- Finger pull along the whole front of a tool chest's drawer.
- It fits a sheet lip on the drawer front. Datum: mid-height of the lip's front face, y rearward.
- Lip: 475 mm long, 11.5 mm high, 0.7 mm thick. Its lower edge turns back 4.5 mm; its top runs back to the drawer's face at y = 14.5.
- Fingers reach up from below, between the lip and the drawer's face.
- The next drawer's front begins 3 mm above the lip.
- Hardest pull: about 110 N, a full drawer's weight.
- The drawer is already painted and must not go back in the oven.
- Handled daily, often with dirty hands; 100,000 a year.

The lip has one section from end to end, so the pull can too. I choose an extrusion in 6063-T6, sawn to 473 mm and anodised; 100,000 pieces a year justify their own die.

The section wraps the lip with 1 mm walls. A short leg lies over the top, and a longer one runs under the lip and hooks 2.5 mm up behind its turned edge. Fingers press on that hook, which bears straight on the lip.

It slides on endwise with 0.3 mm of play, then crimping closes the legs. No heat or screw touches the painted drawer.

The front is slightly crowned, with eight shallow flutes for grip. At 14.1 mm high, it stands 1.3 mm above the lip, within the 3 mm there.

The hook leaves 9 mm for the fingertips. That is tight, and is the price of a shallow lip.

The model, in OpenSCAD:

```openscad
// Pull. Ribbed extrusion that slides over the drawer's lip; crimping pinches its
// legs in. It is drawn as crimped; for the die's section, set pinch = 0. The origin
// is the middle of the lip's face.

$fn = 96;

LIP_H = 11.5;
LIP_RETURN = 4.5;
PULL_X = 236.5;
PULL_WALL = 1;
PULL_CROWN = 0.8;
PULL_GRIP = 2.5;
PULL_PLAY = 0.3;
FLUTES = 8;
FLUTE_PITCH = 1.5;
FLUTE_R = 2.5;
FLUTE_DEPTH = 0.1;
pinch = PULL_PLAY;

half = LIP_H / 2 + PULL_PLAY;
w = PULL_WALL;
tip = half - pinch;
back = LIP_RETURN + PULL_PLAY - pinch;

crown_r = (pow(half + w, 2) + pow(PULL_CROWN, 2)) / (2 * PULL_CROWN);
crown_y = crown_r - w - PULL_CROWN;
crown_a = asin((half + w) / crown_r);
crown_steps = 48;

module section() {
    crown = [
        for (i = [0 : crown_steps])
            let (a = crown_a * (1 - 2 * i / crown_steps))
                [crown_y - crown_r * cos(a), crown_r * sin(a)]
    ];
    polygon(concat(crown, [
        [back + w, -tip - w], [back + w, PULL_GRIP - tip], [back, PULL_GRIP - tip], [back, -tip],
        [1.5, -tip], [0, -half], [0, half], [1.5, tip], [PULL_GRIP, tip], [PULL_GRIP, tip + w]
    ]));
}

// Flutes, spaced along the crown's arc
module flutes() {
    reach = crown_r + FLUTE_R - FLUTE_DEPTH;
    for (i = [0 : FLUTES - 1]) {
        a = (i - (FLUTES - 1) / 2) * FLUTE_PITCH / crown_r * 180 / PI;
        translate([crown_y - reach * cos(a), reach * sin(a)])
            circle(r = FLUTE_R);
    }
}

rotate([90, 0, 90])
    linear_extrude(height = 2 * PULL_X, center = true)
        difference() {
            section();
            flutes();
        }
```
